This yoke lifts and guides the trailing squeegee of a floor scrubber. It tilts about a cross axis, on an 8 mm shoulder screw in a 10 mm bush at each end, between two frame plates 340 mm apart. From that axis and the mid-plane: the squeegee's arm pivots on an upright M6 shoulder screw 40 mm behind, over a surface 27 mm below the axis. The arm slides on a 2 mm pad that reaches 188 mm back and 90 mm to each side. It swings 25 degrees each way, to M6 stops 123 mm behind and 72 mm out. Two centring springs hook to M5 anchors 42 mm behind and 135 mm out.

An actuator pulls up on two lugs 170 mm behind and 118 mm to the left, with 700 N at worst. Dirty water drips on it. We build 1,500 a year.

One bent sheet gives both things that the yoke needs: a flat floor for the arm, and upright ears for the tilting axis. The ears stand 337 mm apart over their outsides, which leaves 1.4 mm a side for the bushes' flanges. I use 304, because it sits in dirty water and the lugs have to be welded on.

The sheet is 4.76 mm thick. The actuator's 700 N acts 138 mm behind the strip that joins the ears. Even if that strip were held fast and couldn't tilt, and only half of the 296 mm width took the load, this would give about 173 MPa, below the 205 MPa at which 304 yields. The M6 and M5 threads get four turns or more.

The outline follows what it carries. On the left it runs back at full width to hold the lugs; on the right it is cut back to just outside the sliding pad. Laser cutting and two bends make it, and the bush holes are reamed afterwards so that the bushes sit tight.

The model, in build123d:

```python
"""Squeegee yoke. Its tilting axis lies at y = -20, z = 82; +y points back, +x to the left."""

import math
from build123d import *

X, Y, Z = (1, 0, 0), (0, 1, 0), (0, 0, 1)
SIDES = (1, -1)  # left, right
CUT = Mode.SUBTRACT
THIN = 1.9
SHEET = 3.04
PLATE = 4.76
BEND_R = {THIN: 2, SHEET: 4, PLATE: 6}
BUSH_D = 10
CARRIER_X = 170
SQUEEGEE_R = 408
SQUEEGEE_Y = 314
ARC_Y = SQUEEGEE_Y - SQUEEGEE_R
SQUEEGEE_TOP = 55
RIDGE = (36, 3, 2)
ARM_Z = SQUEEGEE_TOP + RIDGE[2]
SWING_Y, SWING, ARM_HALF, STOP_R, STOP_D = 20, 25, 22, 110, 16
STOP_ANGLE = SWING + math.degrees(math.asin((ARM_HALF + STOP_D / 2) / STOP_R))
YOKE_Y, YOKE_Z, YOKE_TOP, YOKE_HALF = -20, 82, ARM_Z - 2, CARRIER_X - 1.4
YOKE_ANCHOR = (135, 22)


def at(origin, z=Z, x=None):
    """A place whose z axis points along z."""
    return Location(Plane(origin, x_dir=x or (Y if abs(Vector(z).X) > 0.7 else (Vector(X) - Vector(z).normalized() * Vector(z).normalized().X)), z_dir=z))


def on_side(side, x, y, z):
    """A place on a face that looks to that side; its y axis points up."""
    return at((side * x, y, z), (side, 0, 0), (0, side, 0))


def both(points):
    return [(s * p[0], *p[1:]) for p in points for s in SIDES]


def on_arc(angle, r=SQUEEGEE_R, centre=ARC_Y):
    return r * math.sin(math.radians(angle)), centre + r * math.cos(math.radians(angle))


YOKE_PIVOTS = [on_side(-s, -CARRIER_X, YOKE_Y, YOKE_Z) for s in SIDES]
SWING_STOPS = both([on_arc(STOP_ANGLE, STOP_R, SWING_Y)])


def rounds(d, z0, z1, places=((0, 0),), mode=Mode.ADD, d1=None):
    """A cylinder, or a cone from d to d1, along the z axis of each place."""
    with Locations(*[(p if isinstance(p, Location) else Pos(*p)) * Pos(0, 0, (z0 + z1) / 2) for p in places]):
        if d1:
            Cone(d / 2, d1 / 2, z1 - z0, mode=mode)
        else:
            Cylinder(d / 2, z1 - z0, mode=mode)


def holes(d, z0, z1, places=((0, 0),)):
    rounds(d, z0, z1, places, CUT)


def prism(sketch, z0, z1, plane=Plane.XY, mode=Mode.ADD, taper=0):
    plane = Plane(plane) if isinstance(plane, Location) else plane
    extrude(plane.offset(z0) * sketch, abs(z1 - z0), dir=plane.z_dir * math.copysign(1, z1 - z0), taper=taper, mode=mode)


def outline(points, radius=0):
    """A polygon; a third number rounds that corner otherwise."""
    area = sum(a[0] * b[1] - b[0] * a[1] for a, b in zip(points, [*points[1:], points[0]]))
    with BuildSketch(mode=Mode.PRIVATE) as sketch:
        Polygon(*[tuple(p[:2]) for p in (points if area > 0 else points[::-1])], align=None)
        for x, y, *own in points:
            if r := (own[0] if own else radius):
                fillet(sketch.vertices().sort_by_distance((x, y, 0))[0], r)
    return sketch.sketch


def mirrored(half):
    return [*half, *[(-p[0], *p[1:]) for p in half[::-1]]]


def folded(points, t):
    """The section of a bent sheet whose middle line runs through the points."""
    line = [Vector(p) for p in points]
    ways = [(b - a).normalized() for a, b in zip(line, line[1:])]
    edges = {1: [], -1: []}
    for point, before, after in zip(line, [ways[0], *ways], [*ways, ways[-1]]):
        mitre, turn = Vector(Z).cross(before + after) / (1 + before.dot(after)), before.cross(after).Z
        for side, edge in edges.items():
            corner = point + mitre * (side * t / 2)
            edge.append((corner.X, corner.Y, 0 if abs(turn) < 1e-6 else BEND_R[t] + t * (turn * side < 0)))
    return outline(edges[1] + edges[-1][::-1])


def channel(half, floor, top, t):
    """A U section by its outside sizes."""
    middle = floor + math.copysign(t / 2, top - floor)
    return folded(mirrored([(half - t / 2, top), (half - t / 2, middle)]), t)


floor = YOKE_TOP - PLATE
with BuildPart() as yoke:
    prism(channel(YOKE_HALF, floor, YOKE_Z + 13, PLATE), -12, 36, Plane.XZ)
    prism(outline([(148, 0, 0), (148, 175), (-85, 175), (-100, 90), (-148, 40), (-148, 0, 0)], 10), floor, YOKE_TOP)
    holes(BUSH_D, 0, 9, YOKE_PIVOTS)
    holes(6, floor, YOKE_TOP, [(0, SWING_Y), *SWING_STOPS])
    holes(5, floor, YOKE_TOP, both([YOKE_ANCHOR]))

result = yoke.part
```
